A toothed belt pulls a carriage back and forth, and each of its two ends has to be held on a flat plastic fin. Your part holds one end.

Take the belt's centre line on the fin as datum. The belt is GT2, 6 mm wide and 1.38 thick over its teeth, which face the fin. The fin has 14 ridges 0.5 high at the belt's 2 mm pitch, over 27 mm of length. It is flat for 16 mm above the centre line and 18 below, and 58 long. Two pilot holes for 2.9 x 13 thread-forming screws lie 8 mm above and 8 below the line, at the middle of the row of ridges and 20 from the fin's nearer end; the fin is 7.4 thick. A cable chain leaves 11.1 mm of room in front of the fin, screw heads included.

The belt pulls with up to 40 N. The belt end must come out again for service. Salt spray and sand. Two for each machine, so two a year.

The belt's teeth should carry the pull behind the fin's ridges, so the clamp only has to keep them there. It is a plain plate, 26 x 30, printed solid in PETG on its back.

A channel 6.6 wide and 1.2 deep takes the belt. The belt is 1.38 thick, so it is squeezed by about 0.2 mm before the two heels beside the channel meet the fin. The heels then stop the plate, and a tight screw cannot crush the belt further. At 30 long it covers all 14 ridges, and each sees 40/14 = 3 N.

The plate is 6.2 thick in all. A 13 mm screw then bites 6.8 into the 7.4 fin without coming through, and plate and head together stand 8.6 high, inside the 11.1 of room. The screw holes are 3.4, 16 apart. The 2.5 left in front of the heads is too little to draw a screw out, which takes 6.8, so for service the chain is unscrewed from the carriage first and swung aside.

CAD program (build123d, mm):

```python
"""Belt clamp. Its face presses on the belt's back until its two heels meet the fin.

The origin lies on the fin's face, on the belt's centre line; x points up the fin, y along the belt and z away from the fin.
"""

from build123d import *

CLEAR_M3 = 3.4
BELT_W = 6
CLAMP_L = 30
CLAMP_H = 26
CLAMP_T = 5
CLAMP_PITCH = 16
CLAMP_HEEL = 1.2
UP = (Align.CENTER, Align.CENTER, Align.MIN)
Z = Vector(0, 0, 1)


def facing(at, way):
    """A place whose z axis points that way."""
    return Plane(origin=at, z_dir=way).location


def holes(places, way, d, depth, lead_in=0.0):
    """Holes in the piece that is being built, from these places along way."""
    with Locations(*[facing(at, way) for at in places]):
        Cylinder(d / 2, depth, align=UP, mode=Mode.SUBTRACT)
        if lead_in:
            Cone(d / 2 + lead_in, d / 2, lead_in, align=UP, mode=Mode.SUBTRACT)


with BuildPart() as clamp:
    with BuildSketch():
        RectangleRounded(CLAMP_H, CLAMP_L, 3)
    extrude(amount=CLAMP_T + CLAMP_HEEL)
    Box(BELT_W + 0.6, CLAMP_L, CLAMP_HEEL, align=UP, mode=Mode.SUBTRACT)
    holes([(k * CLAMP_PITCH / 2, 0, 0) for k in (-1, 1)], Z, CLEAR_M3, 2 * CLAMP_T)

result = clamp.part
```
